The door seal of a laboratory vacuum oven. 400 a year, plus spares.

- **Flange:** 264 mm square outside, 228 mm square opening, 5 mm thick. Corners are concentric: R26 outside, R8 inside. Its face has a groove 4 mm wide and 2.5 mm deep on a 240 mm square.
- **Glass:** a flat pane, larger than the flange, pressed on by springs with 74 N. When the door is latched it stands 5.5 mm from the flange's face. Under vacuum the air adds 5.8 kN.
- **Front frame:** a sheet 6 mm behind the flange's back, give or take 2 mm, with an opening 268 mm square. The gap should be closed against dust and draught.
- **Heat:** the flange reaches about 200 °C.
- **Use:** the user removes it by hand and wipes it with alcohol. It must stay put as it swells with heat.

Two loads far apart decide the section: 74 N must start the seal, and 5.8 kN must not crush it. One profile can't do both well, so there are two. A soft fin leans outward beside the bead, its tip 1.2 mm higher, and touches the glass first. A solid bead, 6 mm wide and 3 mm high, then bears the air's load, about 6 N per mm of its length.

Silicone stands the 200 °C; it is post-cured, so that it gives off little under vacuum. It is compression moulded as one ring, since a joint in a corner could leak.

A rib behind the bead sits in the flange's groove and holds the ring in place as it grows. Outside, a 2 mm wall wraps the flange's edge and hooks 8 mm behind it, so the gasket pushes on without glue. A skirt 0.6 mm thick flares from the hook to the front frame, and is limp enough to give way where the gap is narrow. It can't follow a gap wider than its own reach: a skirt that ended 6 mm behind the flange's back would only just touch the frame at 6 mm, and at 8 mm would stand 2 mm short and let in dust and draught. So it reaches 9 mm when free. The frame lays it back by 1 mm at the widest gap, and by 5 mm at the narrowest.

CAD program (build123d, mm):

```python
"""Gasket. Hooks round the flange, whose face is at y = 0; the rib in the flange's groove holds it in place as it grows with the heat.

The door's springs (74 N) lay the fin back by 1.2 with about 20 N, which starts the seal; the bead then bears the air's load."""

from build123d import *

BACK = Vector(0, 1, 0)
FRONT = -BACK
BORE = 228
BORE_R = 8
FLANGE_W, FLANGE_T = 264, 5  # faced from plate of 6 on the welded chamber
GASKET_T, GASKET_LIP_T, GASKET_LIP = 2.5, 2, 8
LIP_ROOM = 6  # from the flange's back to the front frame, give or take 2 for bolt play and weld shrinkage
DUST_REACH = LIP_ROOM + 3  # from the flange's back to the free skirt's tip: 1 past the widest gap
DUST_LIP, DUST_LIP_T = 8.75, 1  # the gasket's thin skirt toward that frame: its flare, and its width along the frame (0.6 through the skirt)
BEAD_W, BEAD_R = 240, 3
GROOVE_W, GROOVE_DEPTH = 4, 2.5  # in the flange, for the rib behind the bead
FIN = [(2, 0.4), (10, 3), (10, 4.2), (2, 1.9)]  # the soft sealing fin: out from the bead's middle, and off the gasket's face
QUARTER_TURNS = [Rot(0, a, 0) for a in (0, 90, 180, 270)]

bore, bead, edge, face = BORE / 2, BEAD_W / 2, FLANGE_W / 2, -GASKET_T
outside, rear, tip = edge + GASKET_LIP_T, FLANGE_T + GASKET_LIP_T, FLANGE_T + DUST_REACH
with BuildPart() as part:
    with BuildSketch() as section:
        Polygon((bore, face), (outside, face), (outside, rear), (edge - GASKET_LIP, rear), (edge - GASKET_LIP, FLANGE_T),
                (edge, FLANGE_T), (edge, 0), (bore, 0), align=None)
        with Locations((bead, face - BEAD_R / 2)):
            Rectangle(2 * BEAD_R, BEAD_R)
        fillet(section.vertices().group_by(Axis.Y)[0], BEAD_R - 0.5)
        with Locations((bead, GROOVE_DEPTH / 2)):
            Rectangle(GROOVE_W, GROOVE_DEPTH)
        Polygon(*[(bead + out, face - high) for out, high in reversed(FIN)], align=None)
        Polygon((outside - DUST_LIP_T, rear), (outside, rear), (outside + DUST_LIP, tip), (outside + DUST_LIP - DUST_LIP_T, tip), align=None)
    straight = bore - BORE_R
    side = extrude(section.sketch, straight, both=True, mode=Mode.PRIVATE)
    corner = revolve(Pos(0, 0, straight) * section.sketch, Axis((straight, 0, straight), FRONT), 90, mode=Mode.PRIVATE)
    with Locations(*QUARTER_TURNS):
        add([side, corner])

result = part.part
```
